This part shuts in a drone's live power hub from above and clamps its two copper plates. The datum is the hub's centre on the frame plate's top face.

- The hub's base is a 48.8 mm disc with a neck, 26.8 mm wide at the terminals, that runs to y = 60.7. A switch 42 mm wide and 20 mm high stands at y = 61.
- The upper copper plate's top face is at z = 12.5. The highest terminal screw head ends at z = 19.5.
- Eight pairs of 3.2 mm leads leave radially, 15 degrees to each side of the four diagonals. Their centres lie at z = 5.9 and 14.1.
- Four insulating M3 x 16 cap screws, on a 24 mm circle at 45 degrees, go down into threads that start at z = 6.

Nobody may touch live metal with the body open. The hub sees vibration. Make 60 a year.

A deep insulating hood with bosses inside is a simple shape to sinter in PA12, and 60 a year don't pay for a mould.

The walls are 1.3 mm thick and follow the base 0.4 mm outside its edge. The roof's underside is at 20.3 mm, which leaves 0.8 mm over the highest terminal screw. The neck's end is left open, because the switch closes it with a 0.3 mm gap.

Each pair of leads lies one above the other, so one slot serves both. It is 3.8 mm wide and reaches up to z = 16, just over the upper lead's top at 15.7.

Four 9 mm bosses come down from the roof onto the copper. The screw heads sit deep inside them, at z = 14.5, with 2 mm of nylon under each. From there a 16 mm screw gets 7.5 mm into its thread. With its head on the roof it would catch by less than half a millimetre.

The part in build123d (millimetres):

```python
"""Hub cover. Its bosses clamp the plates; the main switch shuts its open end."""

import math
from build123d import *

ARM_ANGLES = (45, 135, 225, 315)             # rear right, rear left, front left, front right
ESC_SPREAD = 15
SWITCH = (42, 46, 20)
SWITCH_Y = 84
HUB_R = 24
HUB_T = 1.5
HUB_LIFT = 7.5
HUB_GAP = 2
HUB_SCREW_R = 12
BAR_W = 11
BAR_JOG = 28
TERMINAL = (7.5, 47)
HUB_WALL, HUB_PLAY, HUB_ROOF, HUB_BOSS, HUB_SLOT = 1.3, 0.4, 20.3, 9, (3.8, 16)      # base and cover shut in all that is live
HUB_PLUS = HUB_LIFT + HUB_T + HUB_GAP
CLEAR = {2: 2.4, 3: 3.4, 4: 4.5}
UP, DOWN = (Align.CENTER, Align.CENTER, Align.MIN), (Align.CENTER, Align.CENTER, Align.MAX)
CUT = Mode.SUBTRACT
Z = Vector(0, 0, 1)


def polar(r, angle):
    return r * math.cos(math.radians(angle)), r * math.sin(math.radians(angle))


def ring(r, count, start=0):
    return [polar(r, start + k * 360 / count) for k in range(count)]


def at(x, y, z, out=Z):
    """The place of a hole or screw; its z points out of the work."""
    return Plane((x, y, z), z_dir=out).location


def on(points, z, out=Z):
    return [at(x, y, z, out) for x, y in points]


def holes(places, d, depth):
    with Locations(*places):
        Cylinder(d / 2, depth, align=DOWN, mode=CUT)


def bosses(places, d, depth):
    with Locations(*places):
        Cylinder(d / 2, depth, align=DOWN)


def spot_faces(places, d, height):
    with Locations(*places):
        Cylinder(d / 2, height, align=UP, mode=CUT)


SWITCH_FRONT = SWITCH_Y - SWITCH[1] / 2
ESC_ANGLES = [a + s * ESC_SPREAD for a in ARM_ANGLES for s in (-1, 1)]
HUB_SCREWS = ring(HUB_SCREW_R, 4, 45)
HUB_END, HUB_TOP = SWITCH_FRONT - 0.3, HUB_PLUS + HUB_T
HUB_SEAT = HUB_TOP + 2


def hub_plan(grow, end=HUB_END):
    """Round both plates and their bars."""
    half, jog = BAR_W / 2 + grow, BAR_JOG - grow * math.tan(math.radians(45 / 2))
    side = [(half, 0), (half, jog), (half + TERMINAL[0], jog + TERMINAL[0]), (half + TERMINAL[0], end)]
    with BuildSketch() as sketch:
        Circle(HUB_R + grow)
        Polygon(*side, *[(-x, y) for x, y in side[::-1]], align=None)
    return sketch.sketch


with BuildPart() as cover:
    extrude(Pos(0, 0, 0.3) * hub_plan(2 * HUB_PLAY + HUB_WALL), HUB_ROOF + HUB_WALL - 0.3)
    extrude(hub_plan(2 * HUB_PLAY), HUB_ROOF, mode=CUT)
    with BuildSketch():
        with Locations(*[Rot(0, 0, a) * Pos(HUB_R, 0) for a in ESC_ANGLES]):
            Rectangle(8, HUB_SLOT[0])
    extrude(amount=HUB_SLOT[1], mode=CUT)
    bosses(on(HUB_SCREWS, HUB_ROOF), HUB_BOSS, HUB_ROOF - HUB_TOP)
    spot_faces(on(HUB_SCREWS, HUB_SEAT), 6.2, HUB_ROOF)
    holes(on(HUB_SCREWS, HUB_SEAT), CLEAR[3], HUB_SEAT - HUB_TOP)

result = cover.part
```
